- Closes the top of a small gear housing, carries the gear motor and steadies the drum's axle.
- Origin: axle's axis, on the housing's top face; X right, Y rearward, mm.
- Housing: its top spans X-25 to 30.5 and Y-37 to -2; M3 threads at X-21.3 Y-29.5 and X26.5 Y-29.5.
- Axle: end 5.92 across, rises 1 above the housing's top, with an M3 thread in it.
- Gear motor stands on the plate at X-13.6 Y23.56, which is 27.2 from the axle. Pilot 14 across and 0.8 high, four M2 threads 4 deep on an 18 circle at 45°. Its pinion, 11.7 across, is already fitted.
- The gear's top face turns 3.0 below the housing's top.
- Loads: 8 N between the gears, 82 g of motor.
- Visible, wiped with isopropanol. 400 a year.

What matters here is the 27.2 mm between motor and axle, since it sets the gears' mesh. The outline is cut by laser from 2.28 mm stainless 304. The motor's 14.05 mm bore and the axle's 5.95 mm recess are then machined together, so laser tolerance stays out of the mesh. The plate is polished and needs no coating.

The recess is 1 mm deep and leaves 1.28 mm of steel for the screw into the axle. The motor's bore also lets the fitted pinion through.

The M2 screws come from below. Their heads and washers take 2.1 mm of the 3.0 mm over the gear, so 0.9 mm stays free. Only 0.8 mm of metal is left between these holes and the bore. A slot 5 mm wide runs from the bore to the rear edge. The plate reaches 38 mm behind the housing, which the light motor allows.

CAD program (CadQuery, mm):

```python
"""Top plate. Origin: front left corner of its underside; the brief's datum, the axle's axis, lies at AXLE_AT."""

from math import cos, radians, sin
import cadquery as cq


def polar(r, angle, at=(0, 0)):
    return at[0] + r * cos(radians(angle)), at[1] + r * sin(radians(angle))


M2_CLEAR = 2.4
M3_CLEAR = 3.4
PLATE_T = 2.28
TOP_L = 55.5
LEFT_SCREW = (3.7, 7.5)
RIGHT_SCREW = (51.5, 7.5)
AXLE_AT = (25, 37)
AXLE_SEAT_D, AXLE_SEAT = 5.95, 1  # the axle's end enters the top plate, and so sets the gears' centres
PLATE_W, PLATE_SIDE, PLATE_REAR, PLATE_SLOT = 73, 38, 22, 5
PILOT_D = 14
MOTOR_HOLES = [polar(18 / 2, a) for a in range(45, 360, 90)]
MODULE = 0.8
PINION_TEETH = 12
GEAR_TEETH = 56
CENTRES, MESH_ANGLE = MODULE * (PINION_TEETH + GEAR_TEETH) / 2, 120
MOTOR_AT = polar(CENTRES, MESH_ANGLE, AXLE_AT)

plate = (
    cq.Workplane("XY")
    .polyline([(0, 0), (TOP_L, 0), (TOP_L, PLATE_SIDE), (PLATE_REAR, PLATE_W), (0, PLATE_W)])
    .close()
    .extrude(PLATE_T)
    .faces(">Z")
    .workplane(origin=(*MOTOR_AT, 0))
    .hole(PILOT_D + 0.05)
    .faces(">Z")
    .workplane(origin=(*MOTOR_AT, 0))
    .moveTo(0, PLATE_W / 2)
    .rect(PLATE_SLOT, PLATE_W)
    .cutThruAll()
    .faces(">Z")
    .workplane(origin=(*MOTOR_AT, 0))
    .pushPoints(MOTOR_HOLES)
    .hole(M2_CLEAR)
    .faces(">Z")
    .workplane(origin=(0, 0, 0))
    .pushPoints([LEFT_SCREW, RIGHT_SCREW, AXLE_AT])
    .hole(M3_CLEAR)
)
axle_seat = cq.Workplane("XY").moveTo(*AXLE_AT).circle(AXLE_SEAT_D / 2).extrude(AXLE_SEAT)

result = plate.cut(axle_seat)
```
